Each barrel of a pair of binoculars is closed in front by a fixed glass window. This part carries the window in the barrel's mouth and frames it.

Distances in mm from the barrel's front edge:
- mouth: 29.8 across, down to a shoulder at 8.5, where the bore narrows to 29
- window: 26.5 across and 1.2 thick, rear face at 8.5
- a moving lens cell comes as close as 8.9
- 25 must stay clear for the light

What it has to stand:
- a finger wiping the window, 30 N inwards
- drizzle and dust, -10 to 50 °C; the joints to barrel and glass must be tight
- knocks, so the front must lie behind the barrel's edge

It is the first thing a buyer sees, and no tooling mark may show. 120,000 a year.

A small visible ring in this number is moulded, in black ABS. It runs from 1.4 mm behind the barrel's edge to the shoulder at 8.5 mm, which takes the inward push.

It is 29.6 mm across at the rear, which leaves 0.1 mm all round for elastic sealant, and tapers slightly forward for release. The window lies in a 26.7 mm recess behind a step with the 25 mm opening. The wiping finger pushes the glass away from that step, so the sealant must hold it: 30 N over the rim's π x 26.5 x 1.2 = 100 mm² is 0.3 MPa.

In front of the step the bore widens to just over 26 mm, and its front edge is rounded by 1 mm.

The gate sits on a small flat, 0.5 mm deep, at the rear of the outside. The barrel hides it, and its stub cannot touch the mouth.

CAD program (FreeCAD, mm):

```python
"""Front ring. Seats in the barrel's mouth; the window is bonded in behind its step.

z = 0 is the ring's front, 1.4 mm behind the barrel's front edge; z runs into the barrel.
"""

import math
import FreeCAD as App
import Part
from FreeCAD import Vector

BOND = 0.1
APERTURE = 25
MOUTH = 29.8
FRONT_RING_Y, FRONT_RING_L, FRONT_RING_BORE, FRONT_RING_STEP = 1.4, 7.1, 26.2, 4.8
GLASS_D, GLASS_T, GATE_FLAT, GATE_FLAT_L = 26.5, 1.2, 14.3, 2
MOUTH_L = FRONT_RING_Y + FRONT_RING_L
GLASS_Y = MOUTH_L - GLASS_T


def tan(degrees):
    return math.tan(math.radians(degrees))


def turned(outline):
    """A round body from (diameter, z) corners."""
    points = [Vector(d / 2, 0, z) for d, z in outline]
    profile = Part.Face(Part.makePolygon(points + points[:1]))
    return profile.revolve(Vector(0, 0, 0), Vector(0, 0, 1), 360)


d, recess, seat, slope = MOUTH - 2 * BOND, GLASS_D + 2 * BOND, GLASS_Y - FRONT_RING_Y, 2 * FRONT_RING_L * tan(0.6)
body = turned([(FRONT_RING_BORE + slope, 0), (d - slope, 0), (d, FRONT_RING_L), (recess, FRONT_RING_L), (recess, seat),
               (APERTURE, seat), (APERTURE, FRONT_RING_STEP + 0.4), (FRONT_RING_BORE, FRONT_RING_STEP)])
front_edges = [e for e in body.Edges if e.BoundBox.ZMax < 0.01]
body = body.makeFillet(1, [min(front_edges, key=lambda e: e.Curve.Radius)])

# a flat sinks the gate
flat = Part.makeBox(2, d, 2 * GATE_FLAT_L, Vector(GATE_FLAT, -d / 2, FRONT_RING_L - GATE_FLAT_L))
ring = body.cut(flat)

result = ring
Part.show(result)
```
